Design the top plate of a small indoor quadcopter's frame, five a year. From the centre between the rotors, with x to the right and y to the nose, it lies on four arms 26 mm wide and 3 mm thick, set 30° from x and bolted with M3 at (±25.6, ±35.5), (±10, ±34.6) and (±17, ±22.4). M3 spacers meet it from below at (±16, 60) and (±16, -78). It carries M3 markers at (-13, 67), (-3, -73) and (-3, -112), a controller case of 38 x 58 mm at (0, -21), a receiver of 18 x 24 mm at (11, 58), a signal splitter of 16 x 10 mm at (3, 78) and, underneath, a radio of 42 x 26 mm at (0, -101). In the worst landing each arm is pushed up with 51 N, 20 mm outside its outermost bolt. Propellers of 127 mm turn above it at (±81, ±67.5) and need free air.

Everything here bolts or sticks to a flat face, above or below, so a plate routed from 2 mm phenolic laminate does the job without tooling.

The blades want it narrow and the units want it wide. I make it 44 mm wide, which leaves 3 mm beside the case, and puts its straight edges only 4.5 mm under each propeller disc. Only at the arms does it widen, to 62 mm, so that the outermost bolts keep 3.8 mm of laminate between hole and edge.

It is 202 mm long, from y = 83, the front of the splitter, to y = -119. That leaves 5.4 mm of material behind the last marker hole. All nineteen holes are 3.2 mm, a clearance for M3, so one drill serves. Corners are rounded to 3 mm, which a small cutter can follow inside and out. Two windows on the centreline, 18 x 8 and 22 x 14 mm, take out a little mass.

The model, in CadQuery:

```python
"""Deck."""

import math
import cadquery as cq

DECK_MARKERS = ((-13, 67), (-3, -73), (-3, -112))
MOTOR_X, MOTOR_Y, SWEEP = 81, 67.5, 30
PLATE_T = 2
PLATE_R = 3
M3_HOLE = 3.2
ROOT_BOLT, BOARD_BOLT, STANDOFF_BOLT = (-78, 7), (-78, -7), (-64, 0)  # along and across the arm from the motor
NOSE_STANDOFFS, TAIL_STANDOFFS = ((16, 60), (-16, 60)), ((16, -78), (-16, -78))
END_STANDOFFS = (*NOSE_STANDOFFS, *TAIL_STANDOFFS)
DECK_HALF = 22
DECK_SIDE = ((16, 83), (DECK_HALF, 77), (DECK_HALF, 48), (31, 41), (31, 28), (DECK_HALF, 14), (DECK_HALF, -14), (31, -28), (31, -41), (DECK_HALF, -54), (DECK_HALF, -112), (15, -119))
DECK_WINDOWS = ((0, 47, 18, 8), (0, -8, 22, 14))  # x, y, width, length
ROTORS = {"front right": (1, 1, 88), "rear right": (1, -1, 90), "rear left": (-1, -1, 20), "front left": (-1, 1, 28)}  # side, end, blade angle
COS, SIN = math.cos(math.radians(SWEEP)), math.sin(math.radians(SWEEP))
QUARTERS = [(side, end) for side, end, _ in ROTORS.values()]


def on_arm(side, end, along, across=0):
    """A place on one arm, from the motor's axis: along it outward, and across it toward the nose or tail."""
    return side * (MOTOR_X + along * COS - across * SIN), end * (MOTOR_Y + along * SIN + across * COS)


ROOT_HOLES, BOARD_HOLES, WING_HOLES = ([on_arm(*quarter, *bolt) for quarter in QUARTERS] for bolt in (ROOT_BOLT, BOARD_BOLT, STANDOFF_BOLT))
CLAMP_HOLES = [*ROOT_HOLES, *BOARD_HOLES, *WING_HOLES]
DECK_HOLES = [*CLAMP_HOLES, *END_STANDOFFS, *DECK_MARKERS]

outline = [*reversed(DECK_SIDE), *((-x, y) for x, y in DECK_SIDE)]
plate = cq.Workplane("XY").polyline(outline).close().extrude(PLATE_T).edges("|Z").fillet(PLATE_R)

for x, y, width, length in DECK_WINDOWS:
    window = (
        cq.Workplane("XY")
        .box(width, length, PLATE_T, centered=(True, True, False))
        .edges("|Z")
        .fillet(PLATE_R)
        .translate((x, y, 0))
    )
    plate = plate.cut(window)

result = plate.faces(">Z").workplane(origin=(0, 0, 0)).pushPoints(DECK_HOLES).hole(M3_HOLE)
```
